- Covers the cable cabinet of a transformer that stands unattended beside a pavement.
- Cabinet below: 1720 mm wide over its side walls, and 591 mm from the lintel's front to the back plate's rear face.
- Heights, from the side walls' top edges: lintel and back plate end 3 mm lower; the doors begin 88 mm lower.
- Existing holes, 9 mm square for M8, 23 mm below the same edges: two in the lintel at ±842 mm from the middle, four in the back plate at ±250 and ±750 mm.
- Earth: through the bolted laps. Lintel and back plate have bare, greased lands round these holes.
- Room above: 200 mm.
- IP33: spray must not enter at the top seams. Snow lies on it, at -45 to +40 °C.
- Nothing may be undone from outside while the doors are locked.
- 300 a year.

Rain, snow and strangers' hands set the shape: a lid that overlaps every top seam and shows no screw that a tool can grip. At 300 a year I cut it from 2 mm DC01, fold it and powder coat it, with no tooling of its own. Inside the skirt a land 30 mm across is masked round each hole and greased: coated all over, the roof would have no sure path to earth.

It is a pan turned upside down, 1721 x 592 mm inside, so it has 0.5 mm of play at each side wall, at the lintel and at the back plate. At 591 mm it would have none front to back, and paint of some 0.08 mm on each of four faces would make it 0.3 mm too tight: it would jam. The bolts draw the skirt home. The 50 mm skirt hangs 48 mm down over the walls and 45 mm over lintel and back plate, so spray would have to climb that far. The skirt also stiffens the long edges. Bent 1 to 3 mm by snow, they rest on lintel and back plate.

The corners close to 0.5 mm below the bends; the open reliefs above need a spray test.

Six square holes match those in the cabinet. They hold the necks of carriage bolts, whose smooth heads take no tool and whose nuts are inside.

CAD program (CadQuery, mm):

```python
"""Roof. Drawn upside down, with its front toward +y. z = 0 is its top face, 2 mm above the side walls' top edges;
CAB_H and the height in ROOF_SCREW count from the cabinet's foot. It is undone only by nuts inside the locked cabinet."""

import cadquery as cq

SIDES = (-1, 1)
CLEAR = {4: 4.5, 5: 5.5, 6: 6.6, 8: 9, 10: 11, 12: 13.5, 16: 18, 20: 21}
CAB_X, CAB_H, CAB_FRONT = 860, 1700, -585
SHEET, SHEET_R = 2, 2
BEND = SHEET + SHEET_R
ROOF_SKIRT, ROOF_PLAY = 50, 0.5
ROOF_SCREW = (842, 1675)
ROOF_REAR_XS = [(k - 1.5) * 500 for k in range(4)]
PLATE_T = 6


def square_holes(plane, places, depth):
    """Holes for the necks of carriage bolts, reaching depth to both sides of the plane."""
    return plane.pushPoints(places).rect(CLEAR[8], CLEAR[8]).extrude(depth, both=True)


def fold(plane, flat, length, leg, ears):
    """Cabinet sheet on z = 0, folded up at both ends of its flat. ears close the corners."""
    return (
        cq.Workplane(plane)
        .lineTo(flat / 2, 0)
        .tangentArcPoint((BEND, BEND))
        .vLineTo(leg)
        .hLine(-SHEET)
        .vLineTo(BEND)
        .tangentArcPoint((-SHEET_R, -SHEET_R))
        .hLineTo(-flat / 2)
        .tangentArcPoint((-SHEET_R, SHEET_R))
        .vLineTo(leg)
        .hLine(-SHEET)
        .vLineTo(BEND)
        .tangentArcPoint((BEND, -BEND))
        .close()
        .extrude(length / 2, both=True)
        .pushPoints([(s * (flat / 2 + BEND - SHEET / 2), (BEND + leg) / 2) for s in SIDES])
        .rect(SHEET, leg - BEND)
        .extrude(length / 2 + ears, both=True)
    )


def pan(w, h, depth):
    """A tray of cabinet sheet, w x h outside, open toward +z."""
    x, y = w - 2 * BEND, h - 2 * BEND
    return fold("XZ", x, y, depth, ears=BEND).union(fold("YZ", y, x, depth, ears=SHEET_R - 0.5))


ROOF_D = PLATE_T - CAB_FRONT + 2 * (ROOF_PLAY + SHEET)  # the play leaves room for paint

front = cq.Workplane("XZ", origin=(0, ROOF_D / 2, 0))
rear = cq.Workplane("XZ", origin=(0, -ROOF_D / 2, 0))

result = (
    pan(2 * (CAB_X + ROOF_PLAY + SHEET), ROOF_D, ROOF_SKIRT)
    .cut(square_holes(front, [(s * ROOF_SCREW[0], CAB_H - ROOF_SCREW[1]) for s in SIDES], SHEET))
    .cut(square_holes(rear, [(x, CAB_H - ROOF_SCREW[1]) for x in ROOF_REAR_XS], SHEET))
)
```
